Two thin sheet halves cover a robot's arm and meet in an upright seam at its round rear end. They need something solid behind that seam. Heights are from the frame's lip, on which this part stands.

- The halves' inside radius is 53.5 mm. They meet with a 0.6 mm gap.
- Each half has M4 screws at heights 81 and 165 mm, 9.5° to its side of the seam, pointing at the radius's centre.
- A lid lies 177 mm above the lip, with one M4 screw coming down, 47.5 mm from the same centre.
- A motor inside fills a radius of 40 mm.
- Loads: screw tension, and a hand pushing on the seam.
- 300 a year; hidden once fitted.

The seam wants a backing that follows the sheet's curve, or the screws would pull the edges flat and open the gap. So this is a length of 6061 flat bar, sawn to 177 mm, with one face milled to the 53.5 mm radius.

It is 30 mm wide. The two screw rows stand about 18 mm apart, which leaves metal outside both, and the bar closes the gap from behind. It is 12 mm deep, so its back stays 1.5 mm clear of the motor. The four side threads go right through it, and the lid's M4 enters the top end in the middle of the depth.

Cover and lid screws hold the post, so it needs no fastening to the frame. All threads are cut in a jig.

The model, in CadQuery:

```python
"""Rear post."""

import math
import cadquery as cq

PITCH = {3: 0.5, 4: 0.7, 5: 0.8, 6: 1, 8: 1.25, 10: 1.5}  # ISO 261 coarse
THREAD_DEEP = {3: 9, 4: 10, 5: 15, 6: 16, 8: 16}  # of blind threads, unless named
DRILL_POINT = 140
SKIN = 1.5
ARM_HALF = 55
LIP_TOP = 83
LOW_TOP = 260
COVER_R = ARM_HALF - SKIN
SEAM_ANGLE = 9.5
REAR_SEAM = (164, 248)
SEAM_POST_WIDE, SEAM_POST_DEEP, END_SCREW = 30, 12, 47.5


def radial(radius, angle, z):
    """A workplane on an upright cylinder about Z, with its normal pointing outward."""
    a = math.radians(angle)
    out = cq.Vector(math.cos(a), math.sin(a), 0)
    return cq.Workplane(cq.Plane(out * radius + cq.Vector(0, 0, z), (0, 0, 1), out))


def point(d, angle=DRILL_POINT):
    """The length of a drill's point."""
    return d / 2 / math.tan(math.radians(angle / 2))


def tap_drill(size, depth=None):
    """The size of the drill for a blind thread, how deep its full diameter goes, and the thread's depth."""
    depth = depth or THREAD_DEEP[size]
    return size - PITCH[size], depth + 3 * PITCH[size], depth


def tapped(place, size, depth=None):
    d, deep, depth = tap_drill(size, depth)
    return (
        cq.Workplane("XZ", origin=place)
        .polyline([
            (0, 1), (size / 2, 1), (size / 2, -depth),
            (d / 2, -depth), (d / 2, -deep), (0, -deep - point(d)),
        ])
        .close()
        .revolve(360, (0, 0), (0, 1))
    )


top = LOW_TOP
levels = REAR_SEAM

inner = COVER_R - SEAM_POST_DEEP
half = SEAM_POST_WIDE / 2
corner = math.sqrt(COVER_R**2 - half**2)

post = (
    cq.Workplane("XY")
    .moveTo(inner, -half)
    .lineTo(corner, -half)
    .threePointArc((COVER_R, 0), (corner, half))
    .lineTo(inner, half)
    .close()
    .extrude(top - LIP_TOP)
)

for z in levels:
    for side in (-1, 1):
        screw = radial(COVER_R + 1, side * SEAM_ANGLE, z - LIP_TOP).circle(4 / 2).extrude(-(SEAM_POST_DEEP + 2))
        post = post.cut(screw)

post = post.cut(tapped((END_SCREW, 0, top - LIP_TOP), 4))

result = post
```
